- All twenty keys of a toy's handset, for small fingers: a press of about 2 N each, with a soft return. 100,000 a year.
- Datum: the circuit board's upper face, z = 0; x from the handset's middle, y from the line on which its feet stand, 0.3 mm below the shell's lower edge.
- Board: 104 x 60 mm, from y = 13 to 73, with an open pair of contacts under the middle of each key. A press must bridge it.
- Front shell: inner face at z = 1, outer face at z = 2.4 round the keys.
- Openings in the shell: a cross of five at (±30, 52.5), 35.1 mm wide over all; two between the crosses; three at y = 31.7, x = -26, 0 and 26; five of 14.9 x 7.1 mm at y = 22, 17.4 mm apart.
- Two 3 mm pegs of the shell pass down to the board at (±47.5, 33).
- Spills and crumbs are likely.

Twenty loose keys would need twenty springs and leave gaps for crumbs. One silicone sheet is keys, springs and seal together, and goes in with a single movement.

The sheet is 1 mm thick, which just fills the space between board and shell, so it is held without screws, but not squeezed. It keeps crumbs off the board; a large spill can still creep between sheet and shell to the peg holes and the edge, and from the edge through the air grooves to the contacts. As spills are likely, this must change: the sheet needs a ridge on its upper face, 0.3 mm high and 0.6 mm wide, that runs round all the keys, inside the peg holes, and is pressed down by the shell. Keys stand to z = 4.2, 1.8 mm above the face, and clear their openings by 0.25 mm a side. Round each key the sheet thins to a web 0.3 mm thick and 0.75 mm wide. The web gives the 2 N press and lifts the key again.

A carbon pill, 3.5 x 0.5 mm, is moulded into each key 0.4 mm above the board, and bridges the contacts when pressed.

The pocket under a key would trap air and feel stiff. Grooves 1.2 mm wide and 0.3 mm deep therefore join the pockets and run out at the edge.

Two 3.1 mm holes place the sheet on the pegs.

The part in CadQuery (millimetres):

```python
"""Key sheet."""

import cadquery as cq

RIB = 0.8  # corner radius of the keys
PEG_D = 3
HANDSET_FRONT = 7
HANDSET_WALL = 1.8
CLUSTER = (30, 52.5)
KEY_TOP, SHEET_T = 8.4, 1
WEB_W, WEB_T, KEY_TRAVEL = 0.75, 0.3, 0.4  # 2 N a key
PILL, VENT = (3.5, 0.5), (1.2, 0.3)
KEY_ROWS = (22, 31.7)
HANDSET_BOARD = (-52, 13, 52, 73)
HANDSET_PEGS = [(-47.5, 33), (47.5, 33)]


def both(points):
    """A symmetric outline from its half at +X, given from the bottom up."""
    return [*points, *((-x, y) for x, y in reversed(points) if x)]


def turned(points):
    return [(-x, -y) for x, y in points]


def contour(points, z=0):
    """A closed wire through (x, y) with rounded corners."""
    wire = cq.Wire.makePolygon([cq.Vector(x, y, z) for x, y in points], close=True)
    return wire.fillet2D(RIB, wire.Vertices())


def key_outlines():
    """The twenty keys: two clusters of five, two between them, a row of three and a row of five."""
    shift = lambda points, x, y: [(p[0] + x, p[1] + y) for p in points]
    plain = [(-7.2, -3.3), (7.2, -3.3), (7.2, 3.3), (-7.2, 3.3)]
    up = [(-5.7, 6.8), (5.7, 6.8), (11.5, 12), (11.5, 14.4), (-11.5, 14.4), (-11.5, 12)]
    side = [(7.5, -4.8), (13.3, -10), (17.3, -8), (17.3, 8), (13.3, 10), (7.5, 4.8)]
    cluster = [[(-5.4, -4.7), (5.4, -4.7), (5.4, 4.7), (-5.4, 4.7)], up, turned(up), side, turned(side)]
    keys = [shift(key, way * CLUSTER[0], CLUSTER[1]) for way in (-1, 1) for key in cluster]
    keys += [shift(both([(10, 0), (10, 2.6), (6, 8.4)]), 0, 54.6), shift(both([(0, -9), (8.3, -4.6), (8.3, 0)]), 0, 51.2)]
    keys += [shift(key, x, KEY_ROWS[1]) for key, x in ((plain, -26), (both([(6.6, -3.4), (9.8, 0), (6.6, 3.4)]), 0), (plain, 26))]
    return keys + [shift(plain, 17.4 * k, KEY_ROWS[0]) for k in range(-2, 3)]


KEYS = key_outlines()
KEY_CENTRES = [(round(sum(p[0] for p in key) / len(key), 1), round(sum(p[1] for p in key) / len(key), 1)) for key in KEYS]
SHEET_Z = HANDSET_FRONT - HANDSET_WALL - SHEET_T


def key_sheet():
    """Each key hangs in a thin web, and the carbon pill under it bridges a contact on the board. Grooves vent all pockets to the edge."""
    x0, y0, x1, y1 = HANDSET_BOARD
    sheet = (
        cq.Workplane("XY")
        .center((x0 + x1) / 2, (y0 + y1) / 2)
        .rect(x1 - x0, y1 - y0)
        .extrude(SHEET_T)
        .edges("|Z")
        .fillet(2)
    )
    pegs = cq.Workplane("XY", origin=(0, 0, -1)).pushPoints(HANDSET_PEGS).circle((PEG_D + 0.1) / 2).extrude(3)
    keys = (
        cq.Workplane("XY")
        .newObject([contour(key, SHEET_T) for key in KEYS])
        .toPending()
        .extrude(KEY_TOP - SHEET_Z - SHEET_T, taper=2)
    )
    pockets = (
        cq.Workplane("XY")
        .newObject([contour(key).offset2D(WEB_W, "arc")[0] for key in KEYS])
        .toPending()
        .extrude(SHEET_T - WEB_T)
    )

    top = CLUSTER[1] + 9
    vents = (
        cq.Workplane("XY")
        .pushPoints([(0, KEY_ROWS[0]), (0, CLUSTER[1])])
        .rect(x1 - x0 + 2, VENT[0])
        .extrude(VENT[1])
    )
    risers = (
        cq.Workplane("XY")
        .pushPoints([(k * CLUSTER[0], (KEY_ROWS[0] + top) / 2) for k in (-1, 0, 1)])
        .rect(VENT[0], top - KEY_ROWS[0])
        .extrude(VENT[1])
    )
    pills = cq.Workplane("XY", origin=(0, 0, KEY_TRAVEL)).pushPoints(KEY_CENTRES).circle(PILL[0] / 2).extrude(PILL[1])

    return sheet.cut(pegs).union(keys).cut(pockets).cut(vents).cut(risers).cut(pills)


result = key_sheet()
```
